A vehicle's top cover needs something to rest on and screw to, inside the rim of a 1.9 mm sheet shell. The thin rim also needs stiffening. Quantity 150 a year.

Datum: the vehicle's centre, x forward. The shell is 796.2 × 576.2 inside, with end radii of 328.1, corner radii of 98.1 and a 3 mm flat where the two meet. The cover is 3 mm thick and must finish flush with the rim. Its M4 holes are at (±381, 0), (72, 270), (−72, −270), (−340, 155) and (−348, −76). Its M3 holes are at (−72, 270), (72, −270), (±222, ±266), (340, ±155) and (−340, −155).

Far below, at (±183, ±271), are the shell's own M6 screws with 10 mm heads, which must be reached from above. You have 8 mm of depth under the cover. Along the sides, stay outside y ±228.

A flat ring that follows the shell supports the cover all round and stiffens the rim at the same time. I laser-cut it from 4.76 mm S235 and weld it inside the shell, 3 mm below the edge. That thickness gives an M4 screw more than one diameter of thread, so no nuts are needed, and stays within the 8 mm.

The ring is 32 mm wide. This is set by the four 16 mm holes that let a key and screw head down to the shell's screws: about 7 mm of steel remains inside them and 9 mm outside. It reaches in to y ±256.

One cover screw, at (−348, −76), falls about 8 mm inside the ring's inner edge. A rounded tab 20 mm wide carries its thread.

The part in CadQuery (millimetres):

```python
"""Deck ledge."""

import math
import cadquery as cq

SHEET_T = 1.9
RIB_T = 4.76
LENGTH = 800
WIDTH = 580
END_R, CORNER_R = 330, 100
LAND = 3  # flat between two rolled radii
END_X = LENGTH / 2 - END_R
LUG_X = 183
LUG_SCREW_Y = 271
LUG_KEY_HOLE = 16
LEDGE_W = 32


def four(x, y):
    return [(x, y), (-x, y), (-x, -y), (x, -y)]


RIM_SCREWS = [(381, 0), (-381, 0)] + four(72, 270) + four(222, 266) + four(340, 155)
TAB_SCREW = (-348, -76)
DECK_CAP_SCREWS = [RIM_SCREWS[k] for k in (0, 1, 2, 4, 11)] + [TAB_SCREW]
DECK_SUNK_SCREWS = [p for p in RIM_SCREWS if p not in DECK_CAP_SCREWS]


def plan(inset):
    """The body's plan, inset from the outside of the shell."""
    step, big, small = END_R - CORNER_R, END_R - inset, CORNER_R - inset
    turn = math.asin((WIDTH / 2 - CORNER_R) / math.hypot(step, LAND)) - math.atan2(LAND, step)
    ax, ay = END_X + big * math.cos(turn), big * math.sin(turn)
    bx, by = ax - LAND * math.sin(turn), ay + LAND * math.cos(turn)
    cx, cy = bx - small * math.cos(turn), WIDTH / 2 - inset
    mid = (turn + math.pi / 2) / 2
    mx, my = cx + small * math.cos(mid), cy - small + small * math.sin(mid)
    return (
        cq.Workplane("XY")
        .moveTo(ax, -ay)
        .threePointArc((END_X + big, 0), (ax, ay))
        .lineTo(bx, by)
        .threePointArc((mx, my), (cx, cy))
        .lineTo(-cx, cy)
        .threePointArc((-mx, my), (-bx, by))
        .lineTo(-ax, ay)
        .threePointArc((-END_X - big, 0), (-ax, -ay))
        .lineTo(-bx, -by)
        .threePointArc((-mx, -my), (-cx, -cy))
        .lineTo(cx, -cy)
        .threePointArc((mx, -my), (bx, -by))
        .close()
    )


tab = (
    cq.Workplane("XY")
    .center(TAB_SCREW[0] - 10, TAB_SCREW[1])
    .slot2D(40, 20)
    .extrude(RIB_T)
)

ledge = (
    plan(SHEET_T).extrude(RIB_T)
    .cut(plan(SHEET_T + LEDGE_W).extrude(RIB_T))
    .union(tab)
)
ledge = (
    ledge.faces(">Z").workplane(origin=(0, 0, 0))
    .pushPoints(DECK_CAP_SCREWS).hole(4)
    .pushPoints(DECK_SUNK_SCREWS).hole(3)
    .pushPoints(four(LUG_X, LUG_SCREW_Y)).hole(LUG_KEY_HOLE)
)

result = ledge
```
